Design the stud that holds a slide's end housing against its body. Four share each joint, and we use 8,000 a year.

Measure from the joint face. On the body's side there is a well 6.2 mm in diameter and 20 deep, with a 140° drilled floor, and below that an M5 thread 12 deep. On the housing's side there is a blind hole, 8.3 mm in diameter and 10 deep. An M5 set screw with a 90° cone point comes in from the side, its axis 5.2 mm from the joint face. It has to pull the housing on with about 2 kN, and it pushes the stud sideways about as hard. The stud is fitted from the open end of the body before the housing goes on. Indoor use.

The awkward load is the sideways one: the screw pushes the stud until its head leans on the housing's hole. I turn the stud from 42CrMo4 and let it bend.

The head is 7.9 mm, so it can move 0.2 mm to one side. Its flank is at 45° to match the cone. The shank is waisted to 3.8 mm over 23.1 mm, most of it free in the well. Bending it by 0.2 mm costs 3 x 206,000 x 1.9 x 0.2 / 23.1² = 440 MPa, and the pull adds 2,000 / 11.3 = 177 MPa. Together they make 617 MPa, so the steel must be bought quenched and tempered, with a yield point of about 900 MPa; annealed bar would yield. A 10 mm shank would see over 2,300 MPa from the bending alone. The pull is also off centre, which this sum leaves out, so a joint has to be tested.

A 6 mm collar seats on the well's floor, so the stud stops at a fixed height and the bending stays out of the thread. A 3 mm hex socket in the head drives it.

The part in build123d (millimetres):

```python
"""Housing stud. The body's end is z = 0. A cone-point screw on the head's 45 degree flank draws the housing against it; the waisted shank gives until the head leans on its hole."""

import math
from build123d import *

WELL_D, WELL_DEPTH = 6.2, 20  # the body's M5 thread begins at the floor of this well, in which the stud's shank is free to bend
STUD_D = 7.9
STUD_L = 9.7
STUD_WAIST = 3.8
STUD_FLANK = 4.6
STUD_TAIL = 10
STUD_KEY = 3
STUD_THREAD, STUD_RELIEF, STUD_COLLAR, STUD_CENTRE = 5, (3.8, 2), (6, 1.5), 2
STUD_RIM, STUD_SEAT = (-WELL_DEPTH - (WELL_D - d) / 2 * math.tan(math.radians(20)) for d in (STUD_COLLAR[0], STUD_THREAD))  # the collar's cone lies on the well's drilled floor
STUD_END = STUD_SEAT - STUD_TAIL
LEAD_IN = 0.5
DOWN = (Align.CENTER, Align.CENTER, Align.MAX)


def bore(d, depth):
    Cylinder(d / 2, depth, align=DOWN, mode=Mode.SUBTRACT)


def drilled(d, depth):
    """A blind hole with the point of a 140 degree drill."""
    bore(d, depth)
    with Locations((0, 0, -depth)):
        Cone(0, d / 2, d / 2 * math.tan(math.radians(20)), align=DOWN, mode=Mode.SUBTRACT)


def turned(profile):
    """The half section of a solid of revolution about z, from (radius, z) corners."""
    with BuildSketch(Plane.XZ) as half:
        Polygon(*profile, align=None)
    return half.sketch


def stud_profile():
    r, tail, waist, (collar, thick), (relief, width) = STUD_D / 2, STUD_THREAD / 2, STUD_WAIST / 2, STUD_COLLAR, STUD_RELIEF
    return [(0, STUD_END + STUD_CENTRE / 2 / math.tan(math.radians(30))), (STUD_CENTRE / 2, STUD_END), (tail - 0.6, STUD_END), (tail, STUD_END + 0.6),
            (tail, STUD_SEAT - width), (relief / 2, STUD_SEAT - width), (relief / 2, STUD_SEAT), (tail, STUD_SEAT), (collar / 2, STUD_RIM), (collar / 2, thick - WELL_DEPTH),
            (waist, thick - WELL_DEPTH), (waist, STUD_FLANK), (r, STUD_FLANK + r - waist), (r, STUD_L - LEAD_IN), (r - LEAD_IN, STUD_L), (0, STUD_L)]


with BuildPart() as stud:
    revolve(turned(stud_profile()), Axis.Z)
    with BuildSketch(Plane.XY.offset(STUD_L)):
        RegularPolygon(STUD_KEY / 2, 6, major_radius=False)
    extrude(amount=-STUD_KEY, mode=Mode.SUBTRACT)
    with Locations((0, 0, STUD_L)):
        drilled(STUD_KEY, STUD_KEY + 1)

result = stud.part
```
